A ring light hangs under the camera mast on a robot's tool. Design the piece between mast and light.

The datum is the middle of the mast's lower end, a flat face 30 mm wide (x) and 8 mm deep (y), with two M3 threads at x = ±9. The light weighs 280 g. Its flat top has two M4 threads at x = ±22, y = 0, and its centre lies at y = −39. The light's top must sit flat against your part and within 6 mm of the mast's end, so that it stays clear of the camera's view. Fitters attach the light once your part is on the mast, and work from above. The arm's movements can double the weight. Coolant mist is usual. 150 a year.

All four threads lie on one line, so a flat strip is enough: 58 x 18 x 4 mm in 6061-T6, laser cut with 4 mm corner radii, drilled, tumbled and anodised dark, so that it throws no reflections into the camera.

The order of fitting decides the holes. Two M3 screws go up into the mast first. Their heads are countersunk in the lower face, and the light then lies flat over them. The light's M4 screws come down from above through 4.5 mm holes at x = ±22, where their heads clear the mast's edge by about 3 mm.

The light hangs off centre. At twice its weight, 5.5 N × 39 mm = 214 N mm tries to pry the strip off the mast. The M3 screws hold it with a lever of only 4 mm, half the mast's depth, so each takes about 30 N, which is little for an M3. The 4 mm thickness holds the 1.7 mm deep countersink with 2.3 mm behind it.

The model, in CadQuery:

```python
"""Light bracket. The middle of the mast's lower end, the brief's datum, lies at (0, -61, -42) here; the axes point the same way."""

import cadquery as cq

CLEAR = {3: 3.4, 4: 4.5, 5: 5.5, 6: 6.6, 8: 9}
SUNK_HEAD = 2.24
MAST = (30, 8)
MAST_Y = -57
MAST_Z = (-42, 142)
MAST_BOLTS = 18
LIGHT_BRACKET_T = 4
LIGHT_BOLT_X = 22

MAST_MID = MAST_Y - MAST[1] / 2
LIGHT_TOP = MAST_Z[0] - LIGHT_BRACKET_T

mast_foot_bolts = [(side * MAST_BOLTS / 2, 0) for side in (-1, 1)]
light_bolts = [(side * LIGHT_BOLT_X, 0) for side in (-1, 1)]

bracket = (
    cq.Workplane("XY", origin=(0, MAST_MID, LIGHT_TOP))
    .box(2 * LIGHT_BOLT_X + 14, 18, LIGHT_BRACKET_T, centered=(True, True, False))
    .edges("|Z")
    .fillet(4)
    .faces("<Z")
    .workplane(origin=(0, MAST_MID, LIGHT_TOP))
    .pushPoints(mast_foot_bolts)
    .cskHole(CLEAR[3], SUNK_HEAD * 3, 90)
    .faces(">Z")
    .workplane(origin=(0, MAST_MID, MAST_Z[0]))
    .pushPoints(light_bolts)
    .hole(CLEAR[4])
)

result = bracket
```
